Inside a vehicle's cabinet, one upright panel along the centre carries the electrics on both faces. In mm: y along the vehicle, z from the cabinet floor.
- Floor: M4 threads at y ±150. Two beams above, undersides at z 541, take M4 screws from above at y 40 and 200. All four lie in one upright plane. Floor and beams are painted.
- Left face, M4, as centre and half pitches: controller (0, 116) ±185, ±91; computer (-80, 443) ±95, ±82; router (140, 431) ±35, ±52. Behind their bodies all three are hollow, 5 deep.
- Right face: two rails at z 251 and 431, M4 at y -160, 10 and 180; a circuit board at (0, 91), M3 at ±65, ±35.
- Units weigh 11 kg together. The vehicle brakes at 1.8 m/s².
- Thirteen leads, up to 8 mm thick, cross from face to face near (120, 326).
- Frame posts leave y -225 to 225.
- Units are earthed through the panel.
- 60 a year.

Two millimetres of galvanised sheet, cut and bent twice, does the whole job. The zinc needs no paint, so it offers every unit bare metal to earth on. But paint lies between the panel and the floor and beams, and its four screws alone are no sure path to earth. So an M5 self-clinching stud stands on the right face at (120, 91), beside the circuit board, and takes an earth lead to the chassis. The chassis is painted too, so its designer is asked for an M5 thread with a bare face 15 mm across, for the lead's other end.

The panel is 420 mm long and 541 mm high, and fills the height between floor and beams. A flange of 30 mm at top and bottom, both turned to the right, makes a channel of it. The lower flange takes the floor screws, and the upper one holds two pressed-in nuts for the screws from the beams. Held at both edges, it has little to do when braking: 11 x 1.8 = 20 N.

Units on one face would hide the screws of those on the other. So all their fixings are self-clinching nuts, 18 of M4 and four of M3, and each unit comes off from its own side. A 50 mm hole with a grommet takes the leads through.

The part in build123d (millimetres):

```python
"""Electrical panel. Here z counts from the ground: the top of the cabinet floor is at 269."""

import math
from collections import namedtuple
from functools import cache
from build123d import *

ARM_Z = 870
DECK_FLOOR = (263, 269)
TUBE = 40
ARM_PLATE = (125, 20)
ARM_BEAMS = (40, 200)
BACKPLATE_X, BACKPLATE_Y, BACKPLATE_FLANGE, DIN_Z = -40, (-200, 220), 30, (520, 700)
CLEARANCE = {1.6: 1.8, 2.5: 2.9, 3: 3.4, 4: 4.5, 5: 5.5, 6: 6.6, 8: 9, 10: 11}
COUNTERBORE = {1.6: 3.3, 2.5: 5, 3: 6.5, 4: 8, 5: 10, 6: 11, 8: 15}
UP = (0, 0, 1)
DOWN = (0, 0, -1)
RIGHT = (1, 0, 0)
LEFT = (-1, 0, 0)
BACK = (0, 1, 0)
CUT = Mode.SUBTRACT
Drilling = namedtuple("Drilling", "at along d depth blind tap tap_depth sink bore seat ream pitch", defaults=(False, 0, 0, 0, 0, 0, False, 0))


def clear(m, at, along, depth, sink=None, bore=0):
    """A screw's clearance hole; sink: how far a countersunk head lies under the face; bore: the depth of a counterbore."""
    return Drilling(at, along, CLEARANCE[m], depth, sink=0 if sink is None else round(2.24 * m + 2 * sink, 2), bore=COUNTERBORE[m] if bore else 0, seat=bore or sink or 0)


def plain(d, at, along, depth, blind=False):
    return Drilling(at, along, d, depth, blind)


def slope(angle):
    return math.tan(math.radians(angle))


def corners(x, y):
    return [(-x, -y), (x, -y), (x, y), (-x, y)]


def outline(points, plane=Plane.XY):
    """A sketch through corners (u, v) or (u, v, radius)."""
    spots = [Vector(*p[:2]) for p in points]
    runs = []
    for k, p in enumerate(points):
        here, r = spots[k], p[2] if len(p) > 2 else 0
        back, on = (spots[k - 1] - here).normalized(), (spots[(k + 1) % len(spots)] - here).normalized()
        half = math.radians(back.get_angle(on)) / 2
        runs.append([here + back * (r / math.tan(half)), here + (back + on).normalized() * (r / math.sin(half) - r), here + on * (r / math.tan(half))] if r else [here])
    with BuildSketch(plane) as sketch:
        with BuildLine():
            for run, following in zip(runs, runs[1:] + runs[:1]):
                if len(run) == 3:
                    ThreePointArc(*run)
                if (following[0] - run[-1]).length > 1e-6:
                    Line(run[-1], following[0])
        make_face()
    return sketch.sketch


def across(axis, at):
    """The sketch plane square to an axis: (y, z) across X, (x, z) across Y, (x, y) across Z."""
    return {"X": Plane.YZ.offset(at), "Y": Plane.XZ.offset(-at), "Z": Plane.XY.offset(at)}[axis]


def prism(points, start, end, axis="Z", mode=Mode.ADD):
    extrude(outline(points, across(axis, start)), amount=end - start, dir={"X": RIGHT, "Y": BACK, "Z": UP}[axis], mode=mode)


def rod(d, at, start, end, axis="Z", mode=Mode.ADD):
    with BuildSketch(across(axis, start)) as disc:
        with Locations(at):
            Circle(d / 2)
    extrude(disc.sketch, amount=end - start, dir={"X": RIGHT, "Y": BACK, "Z": UP}[axis], mode=mode)


def turned(profile, axis="Z", mode=Mode.ADD):
    """Revolves a half section of (radius, length[, corner radius]) about X or Z."""
    if axis == "X":
        revolve(outline([(p[1], p[0], *p[2:]) for p in profile]), Axis.X, mode=mode)
    else:
        revolve(outline(profile, Plane.XZ), Axis.Z, mode=mode)


def shifted(path, by):
    """An open line moved to its left."""
    ways = [(Vector(*b[:2]) - Vector(*a[:2])).normalized() for a, b in zip(path, path[1:])]
    lefts = [Vector(-w.Y, w.X) for w in ways]
    moves = [(a + b) / (1 + a.dot(b)) for a, b in zip(lefts[:1] + lefts, lefts + lefts[-1:])]
    return [(p[0] + by * m.X, p[1] + by * m.Y) for p, m in zip(path, moves)]


def bent(path, t, r):
    """The section of a sheet whose outside follows a line that only turns left."""
    inner = shifted(path, t)
    return [path[0], *((*p, r + t) for p in path[1:-1]), path[-1], inner[-1], *((*p, r) for p in inner[-2:0:-1]), inner[0]]


@cache
def hole_shape(d, depth, blind, tap, tap_depth, sink, bore, seat):
    r, lead = (tap or d) / 2, -0.5
    mouth = [(sink / 2, lead), (sink / 2, 0), (r, sink / 2 - r)] if sink else [(bore / 2, lead), (bore / 2, seat), (r, seat)] if bore else [(r, lead)]
    floor = [(r, tap_depth), (d / 2, tap_depth), (d / 2, depth)] if tap and blind else [(r, depth)]
    with BuildPart() as part:
        turned([(0, lead), *mouth, *floor, (0, depth + (d / 2 / slope(59) if blind else 0))])
    return part.part


def drill(holes):
    add([hole_shape(*h[2:-2]).moved(Plane(h.at, z_dir=h.along).location) for h in holes], mode=CUT)


CLINCH = {3: (4.2, 6.3, 1.5), 4: (5.4, 7.9, 2)}  # self-clinching nuts: hole, body and height
UNITS = {"Wheel drive": (200, 110, 52), "Navigation controller": (200, 100, 60), "Arm controller": (400, 168, 120), "Computer": (220, 150, 60), "Wireless router": (100, 90, 32)}


def unit_bolts(name):
    w, h, _ = UNITS[name]
    return corners(w / 2 - 15, h / 2 + 7)


BACKPLATE_BOLT_X, BACKPLATE_FEET = BACKPLATE_X + 18, (-150, 150)
BEAM_TOP = ARM_Z - ARM_PLATE[1]
BACKPLATE_T, BACKPLATE_WINDOW = 2, (50, (120, 595))
EARTH_STUD = (5, (120, 360))  # hole for an M5 self-clinching stud, which stands on the right face; no paint here
MOUNTED = {"Arm controller": (0, 385), "Computer": (-80, 712), "Wireless router": (140, 700)}  # y and z on the panel's left face
DIN_BOLTS = (-160, 10, 180)
POWER_BOARD = (70, 40)
POWER_BOARD_AT = (0, 360)


def backplate_path():
    return [(BACKPLATE_X + BACKPLATE_FLANGE, BEAM_TOP - TUBE), (BACKPLATE_X, BEAM_TOP - TUBE), (BACKPLATE_X, DECK_FLOOR[1]), (BACKPLATE_X + BACKPLATE_FLANGE, DECK_FLOOR[1])]


def backplate_bolt_holes():
    return [clear(4, (BACKPLATE_BOLT_X, y, DECK_FLOOR[1] + BACKPLATE_T), DOWN, BACKPLATE_T) for y in BACKPLATE_FEET], [plain(CLINCH[4][0], (BACKPLATE_BOLT_X, y, BEAM_TOP - TUBE - BACKPLATE_T), UP, BACKPLATE_T) for y in ARM_BEAMS]


def power_board_bolts():
    return corners(POWER_BOARD[0] - 5, POWER_BOARD[1] - 5)


def backplate_nuts():
    """Thread, the face that they stand on, and their y and z: for the cased units, the rails and the power board."""
    return [(4, RIGHT, [(y + u, z + v) for name, (y, z) in MOUNTED.items() for u, v in unit_bolts(name)]), (4, LEFT, [(y, z) for z in DIN_Z for y in DIN_BOLTS]),
            (3, LEFT, [(POWER_BOARD_AT[0] + u, POWER_BOARD_AT[1] + v) for u, v in power_board_bolts()])]


def backplate_nut_holes():
    return [plain(CLINCH[m][0], (BACKPLATE_X, y, z), RIGHT, BACKPLATE_T) for m, _, points in backplate_nuts() for y, z in points]


with BuildPart() as part:
    prism(bent(backplate_path(), BACKPLATE_T, 2), *BACKPLATE_Y, "Y")
    rod(*BACKPLATE_WINDOW, BACKPLATE_X, BACKPLATE_X + BACKPLATE_T, "X", CUT)
    rod(*EARTH_STUD, BACKPLATE_X, BACKPLATE_X + BACKPLATE_T, "X", CUT)
    drill(sum(backplate_bolt_holes(), []) + backplate_nut_holes())

result = part.part
```
